We need a washable prefilter for a robot vacuum's dust bin. It keeps hair and fluff off the pleated fine filter behind it.

It is carried by a plastic frame, 82 x 40 mm with 1.5 mm corners. The frame has six windows of 23.5 x 15.5 mm, three across and two high, parted by 2 mm bars and centred in the frame. The frame's edges slide in rails in the bin. Air comes from the bin through the frame, then through your part, then into the filter, which lies flat against it. Foam behind the filter can give way by up to 0.7 mm.

When clogged it may see the blower's full 25 kPa. Customers rinse it and put it back. 300,000 a year.

The job is to stop fluff, let air through and survive rinsing, so a woven fabric does it, cut flat on a steel-rule die. Nothing about it needs forming.

I cut it to 80 x 38 mm with 1 mm corners. That is 1 mm inside the frame all round, so no threads reach the rails. The six windows together span 74.5 x 33 mm, which leaves a margin of at least 2.5 mm for the glue, besides the bars between the windows.

It goes on the filter's side of the frame. If it clogs, 25 kPa puts 0.025 x 23.5 x 15.5 = 9 N on each window, and the filter behind backs the cloth. A thickness of 0.5 mm fits the stack.

CAD program (build123d, mm):

```python
"""Mesh."""

from build123d import *

MOUTH = (-36, 36, -6.5, 6)
INLET_Z = (46, 58.5)
OUTLET = (-37, 37, 38, 64)
FILTER = (82, 40, 7)
EMPTYING_PORT = (-14, 14, -46, -30)
GASKET_T, GASKET_GAP, MESH_T = 1.5, 1, 0.5  # foam, free and squeezed
CHAMBER_TOP = 68
EXHAUST_Y = (-141, -121)
SNOUT = (-138, -124, 30, 51)
FOAM_X = (-86, -76)
DECK_TOP = 25.5
CUT = Mode.SUBTRACT


def outline_of(points, radius=0):
    with BuildSketch() as sketch:
        face = Face(Wire.make_polygon([(*p, 0) for p in points]))
        add(face if face.normal_at().Z > 0 else -face)
        if radius:
            fillet(sketch.vertices(), radius)
    return sketch.sketch


def frame(x0, x1, y0, y1, radius=0):
    (x0, x1), (y0, y1) = sorted((x0, x1)), sorted((y0, y1))
    return outline_of([(x0, y0), (x1, y0), (x1, y1), (x0, y1)], radius)


def sheet_piece(outline, thickness, hole=None):
    with BuildPart() as piece:
        with BuildSketch():
            add(frame(*outline))
            if hole:
                add(frame(*hole), mode=CUT)
        extrude(amount=thickness, dir=(0, 0, 1))
    return piece.part


DIE_CUT = {
    "inlet flap": ((MOUTH[0] - 2, MOUTH[1] + 2, INLET_Z[0] - 2, INLET_Z[1] + 7, 3), 0.5, None),
    "emptying flap": ((EMPTYING_PORT[0] - 2, EMPTYING_PORT[1] + 2, EMPTYING_PORT[2] - 7, EMPTYING_PORT[3] + 2, 3), 1, None),
    "flap plate": ((EMPTYING_PORT[0] - 1.5, EMPTYING_PORT[1] + 1.5, EMPTYING_PORT[2] - 1.5, EMPTYING_PORT[3] + 1.5, 3), 1, None),
    "outlet gasket": ((OUTLET[0] - 6, OUTLET[1] + 6, OUTLET[2] - 6, OUTLET[3] + 6, 4), 1, (*OUTLET, 2)),
    "filter gasket": ((-FILTER[0] / 2, FILTER[0] / 2, 0, FILTER[1], 1), GASKET_T, (OUTLET[0] - 0.5, OUTLET[1] + 0.5, 3, FILTER[1] - 3, 1)),
    "mesh": ((1 - FILTER[0] / 2, FILTER[0] / 2 - 1, 1, FILTER[1] - 1, 1), MESH_T, None),
    "exhaust foam": ((EXHAUST_Y[0] - 0.3, EXHAUST_Y[1] + 0.3, DECK_TOP, CHAMBER_TOP - GASKET_T, 1), FOAM_X[1] - FOAM_X[0], None),
    "blower seal": ((EXHAUST_Y[0] - 0.6, EXHAUST_Y[1] + 0.6, DECK_TOP - 0.3, CHAMBER_TOP - GASKET_GAP, 0.5), 2, (SNOUT[0] + 0.4, SNOUT[1] - 0.4, SNOUT[2] + 0.4, SNOUT[3] - 0.4, 1)),
    "battery pad": ((-60, 44, -14, 14, 3), 1.8, None),
}

result = sheet_piece(*DIE_CUT['mesh'])
```
